Antennas on a farm drone stand on jointed rods. Each joint is a pair of identical pieces, face to face, and you are designing that piece. Two joints per drone make 1,200 pieces a year.

Use the joint's bolt axis as datum. The bolt is M5 × 35 with a nut, and it passes both pieces. Between them lies a serrated washer, 10 mm across and 0.6 mm thick, that must bite into both faces to hold the set angle. From each piece a 10 mm aluminium rod leads away at right angles to the bolt, its axis crossing the bolt's. The rod's end is 10 mm from the bolt axis, and it is bonded in for good.

One joint is eased and swung by hand for transport. A 50 g antenna, centred 160 mm from the bolt, makes 0.25 N m in a hard landing. It lives in rain and spray.

The load is tiny; what matters is a flat face for the washer and a deep, straight socket for the rod. I mill the piece from 6061-T6 in two set-ups and drill the socket in a jig. Its teeth-bitten face has to be metal, as plastic would creep and let the angle slip.

It is 14 mm thick, so two pieces and the washer take 28.6 mm of the 35 mm bolt and leave the nut its thread. The round end is 18 mm across, which gives the 10 mm washer a full seat.

The shank is 14 mm square and ends 26 mm from the bolt. Its socket is 10.1 mm wide and 16 mm deep, for a thin film of adhesive over about 500 mm². That leaves walls of nearly 2 mm round the rod and over 4 mm between the drill's tip and the 5.2 mm bolt hole. Fillets of 6 mm join shank and round end.

The part in build123d (millimetres):

```python
"""Rod eye."""

from build123d import *

PITCH = {3: 0.5, 4: 0.7, 5: 0.8, 6: 1.0, 8: 1.25}    # ISO coarse threads
ROD_D = 10
EYE_D = 18
EYE_T = 14
EYE_L = 26
EYE_DEPTH = 16
DOWN = (0, 0, -1)


def hole(at, along, d, depth, **how):
    """A drilled hole. tap: thread depth ("through": all of it); sink: the countersink's diameter; ream: True."""
    return dict(at=tuple(Vector(at)), along=tuple(Vector(along).normalized()), d=d, depth=depth, **how)


def drilled(holes):
    """Cuts the holes from the part that is being built."""
    for h in holes:
        r, depth, tap = h["d"] / 2, h["depth"], h.get("tap")
        side = [(h["sink"] / 2, 0), (r, h["sink"] / 2 - r)] if "sink" in h else [(r, -1 if h.get("blind") else 0)]
        if tap and tap != "through":
            core = r - PITCH[h["d"]] / 2
            side += [(r, tap), (core, tap), (core, depth), (0, depth + 0.6 * core)]
        else:
            side += [(r, depth), (0, depth + (0.6 * r if h.get("blind") else 0))]
        face = Face(Wire.make_polygon([(0, 0, side[0][1]), *[(x, 0, z) for x, z in side]]))
        add(Plane(h["at"], z_dir=h["along"]).location * Solid.revolve(face, 360, Axis.Z), mode=Mode.SUBTRACT)


ROD_EYE_HOLES = [hole((0, 0, EYE_T / 2), DOWN, 5.2, EYE_T + 1), hole((EYE_L, 0, 0), (-1, 0, 0), ROD_D + 0.1, EYE_DEPTH, blind=True)]


def eye_section():
    with BuildSketch() as s:
        Circle(EYE_D / 2)
        Rectangle(EYE_L, EYE_T, align=(Align.MIN, Align.CENTER))
        fillet(s.vertices().filter_by(lambda v: v.X > EYE_D / 2), 1)
        fillet(s.vertices().filter_by(lambda v: 1 < v.X < EYE_D / 2), 6)
    return s.face()


with BuildPart() as p:
    extrude(eye_section(), EYE_T / 2, both=True)
    drilled(ROD_EYE_HOLES)

result = p.part
```
